- Turns the growth of a piezo stack into a sideways push between two sections of a scanning stage: at least 100 µm of output from 20 µm of growth.
- Stack: 5 x 5 x 20 mm with a ball end of 3 mm radius, 0.8 mm high, at each end. It needs about 250 N of compression at 0 V and must never see bending.
- Datum: midway between two M2 threads in a flat floor, 10.3 mm apart at mid travel, one in each section. The output is along the line of the threads, the stack across it.
- In one of its two places, the output-side section ends 6.9 mm from the datum; beyond it lies another moving part, level with the floor.
- Room: 29 mm along the stack, 15.2 mm along the output, 10 mm high.
- A strain gauge, 6 x 5.5 mm, must read the output.
- 600 a year; clean, dry air.

A five-fold gain at right angles to the stack suits a bow-tie: end blocks, shallow arms and two pads. The arms rise 1 mm over 8.7 mm, an ideal gain near 9 as cut, which leaves a margin for stretch. They are doubled, 0.27 mm thick and 0.6 mm apart, so the pads move parallel. The 6 mm width gives the gauge its seat on an arm.

Hardened 17-4PH stainless takes the steady bending of the preload and stretches about a third as much as aluminium. The blank is milled and drilled, then wire-cut, with radii of 0.3 and 0.4 mm at the arm roots.

One end block has an M3 thread for a preload screw, the other a cone for the ball, so the stack centres itself. The pad holes are cut 10 mm apart; preload and half the stroke open them to the threads' 10.3 mm. Feet 0.5 mm high keep the arms off the floor. They span 13.4 mm, not the pads' 14 mm, so the output foot stays on its own section.

The part in build123d (millimetres):

```python
"""XY bridge. The datum lies under the origin, on the floor at z = -3.5."""

from math import radians, tan
from build123d import *

PITCH = {2: 0.4, 2.5: 0.45, 3: 0.5}
CLEAR = {2: 2.4, 2.5: 2.9, 3: 3.4}
DRILL_POINT = 140
SEAT_DEPTH = 0.4  # one ball end lies in a cone in the end block, the other in the screw's cup
BRIDGE_L, BRIDGE_W, WINDOW_L, WINDOW_W = 28, 6, 21.8, 5.6
ARM, ARM_GAP = 0.27, 0.6  # doubled arms guide the pads and keep side loads off the stack
ARM_RISE, ARM_R, PAD_L = 1, 0.4, 4.4
XY_SPAN = 14
XY_HOLES = 10
XY_FOOT = 0.5
XY_FOOT_SPAN = 13.4  # the feet end short of the pads, so that the output foot clears the moving part beyond its section
ARM_BACK = WINDOW_W / 2 + 2 * ARM + ARM_GAP
ARM_SLOPE = 2 * ARM_RISE / (WINDOW_L - PAD_L)


def four(x, y):
    return [(x, y), (-x, y), (-x, -y), (x, -y)]


def quartered(quarter):
    half = quarter + [(-x, y, r) for x, y, r in reversed(quarter)]
    return half + [(-x, -y, r) for x, y, r in half]


def bridge_outline(span):
    return quartered([(BRIDGE_L / 2, ARM_BACK + ARM_RISE, 0), (WINDOW_L / 2, ARM_BACK + ARM_RISE, 0),
                      (PAD_L / 2, ARM_BACK, ARM_R), (PAD_L / 2, span / 2, 0)])


WINDOW_OUTLINE = quartered([(WINDOW_L / 2, WINDOW_W / 2 + ARM_RISE, ARM_R), (PAD_L / 2, WINDOW_W / 2, 0)])
ARM_SLOTS = [[(i * x, j * (ARM_BACK - ARM - ARM_GAP / 2 + ARM_SLOPE * (x - PAD_L / 2)))
              for x in ((PAD_L + ARM_GAP) / 2, (WINDOW_L - ARM_GAP) / 2)] for i, j in four(1, 1)]


def profile(outline):
    with BuildSketch() as sketch:
        Polygon(*[(x, y) for x, y, _ in outline], align=None)
        for x, y, r in outline:
            if r:
                fillet(sketch.vertices().sort_by_distance((x, y, 0))[0], r)
    return sketch.sketch


def slot(line, width):
    with BuildSketch() as sketch:
        for (x0, y0), (x1, y1) in zip(line, line[1:]):
            SlotCenterPoint(((x0 + x1) / 2, (y0 + y1) / 2), (x1, y1), width)
    return sketch.sketch


def drill_tip(d):
    return d / 2 / tan(radians(DRILL_POINT / 2))


def drilled(d, depth):
    """The room that a drill leaves under z = 0."""
    with BuildPart() as hole:
        with BuildSketch(Plane.XZ):
            Polygon((0, 0), (0, -depth - drill_tip(d)), (d / 2, -depth), (d / 2, 0), align=None)
        revolve(axis=Axis.Z)
    return hole.part


def bridge_body(span):
    """The stack lies along x and the pads move along y; the preload screw is at -x, the cone seat at +x."""
    core = 3 - PITCH[3]
    with BuildPart() as body:
        with BuildSketch():
            add(profile(bridge_outline(span)))
            add([profile(WINDOW_OUTLINE), *[slot(line, ARM_GAP) for line in ARM_SLOTS]], mode=Mode.SUBTRACT)
        extrude(amount=BRIDGE_W / 2, both=True)
        with BuildSketch(Plane.YZ):
            Circle(3 / 2)
        extrude(amount=-BRIDGE_L / 2, mode=Mode.SUBTRACT)
        with Locations(Rot(0, -90, 0)):
            add(drilled(core, WINDOW_L / 2 + SEAT_DEPTH - drill_tip(core)), mode=Mode.SUBTRACT)
    return body.part


with BuildPart() as bridge:
    add(bridge_body(XY_SPAN))
    with BuildSketch(Plane.XY.offset(-BRIDGE_W / 2)):  # feet keep the arms off the floor
        Rectangle(PAD_L, XY_FOOT_SPAN)
        Rectangle(PAD_L, WINDOW_W, mode=Mode.SUBTRACT)
    extrude(amount=-XY_FOOT)
    with GridLocations(0, XY_HOLES, 1, 2):
        Hole(CLEAR[2] / 2)

result = bridge.part
```
